Between a plastic outlet and an aluminium cover, water must stay out while five thin signal wires pass. During assembly the wires' plug, 7.5 x 3.1, goes through as well.

The wire hole is the datum: 11 mm across, through a wall that is 3.5 thick at its thinnest and 4.0 toward the foot's two short sides, with a drilled edge. The wires come in from one of those sides. The outlet's foot is 17 x 25 with 2.5 mm corners, centred on the hole. It has two stop collars, 5.1 across, at (-5, 9) and (5, -9), x along the 17. They touch the metal and leave a gap of 1.2 mm. One long side of the foot has a notch for the lead, 7 wide. A rubber grommet fills it and stands on the gasket, with 2.55 mm of rubber under the lead.

The joint may be opened for service, and the gasket should stay in place while the outlet is lowered onto it. It sees up to about 100 °C. Plan on 100,000 a year.

The gap is fixed at 1.2 mm, so a 1.5 mm sheet of nitrile rubber is squeezed by 20 %, whatever the screws' torque. Its outline is that of the outlet's foot. The two holes are 5.3 across, 0.1 mm clear of the stop collars all round, so no rubber is trapped under them.

Under the lead the squeeze is less. Sheet and grommet are both soft and share the 0.3 mm, which is about 7 % of their 4.05 mm. That is the joint's weakest place, to be tried with a water jet before the mould is cut.

The wires would otherwise lie on the drilled edge. A round collar therefore hangs 4.5 mm into the hole. A 3.8 mm collar would pass the wall's thinnest place, but where the wires turn in, the wall is 4.0 mm thick, and it would end 0.2 mm short of the edge. This one stands 0.5 mm past it. It also centres the gasket and keeps it there while the outlet comes down.

The collar is 10.9 outside, so it slips into the 11 mm hole by hand. With a 0.85 mm wall its bore is 9.2. The plug measures 8.1 across its corners and passes.

Sheet and collar are moulded as one, with the mould parted at the sheet's upper face.

The part in build123d (millimetres):

```python
"""Feedback gasket."""

from build123d import *

CLEAR = {2: 2.4, 2.5: 2.9, 3: 3.4}
GASKET_T = 1.5
STOP_WALL, STOP_PLAY = 0.85, 0.1  # collars round the screws limit the gaskets' squeeze
FEEDBACK_L = 17
FEEDBACK_W = 25
FEEDBACK_SCREWS = [(-5, 9), (5, -9)]
SIGNAL_HOLE = 11  # the encoder's plug passes it
LINER_WALL = 0.9
LINER_PLAY = 0.1
FEEDBACK_LINER_L = 4.5  # 0.5 past the hole's edge where the wires turn in
ON_FLOOR = (Align.CENTER, Align.CENTER, Align.MIN)


def feedback_outline(inset=0):
    with BuildSketch() as outline:
        RectangleRounded(FEEDBACK_L - 2 * inset, FEEDBACK_W - 2 * inset, 2.5 - inset)
    return outline.sketch


with BuildPart() as gasket:
    with BuildSketch():
        add(feedback_outline())
        with Locations(*FEEDBACK_SCREWS):
            Circle(CLEAR[3] / 2 + STOP_WALL + STOP_PLAY, mode=Mode.SUBTRACT)
    extrude(amount=GASKET_T)
    # a collar lines the wire hole
    with Locations((0, 0, -FEEDBACK_LINER_L)):
        Cylinder((SIGNAL_HOLE - LINER_PLAY) / 2, FEEDBACK_LINER_L, align=ON_FLOOR)
        Hole(SIGNAL_HOLE / 2 - LINER_WALL)

result = gasket.part
```
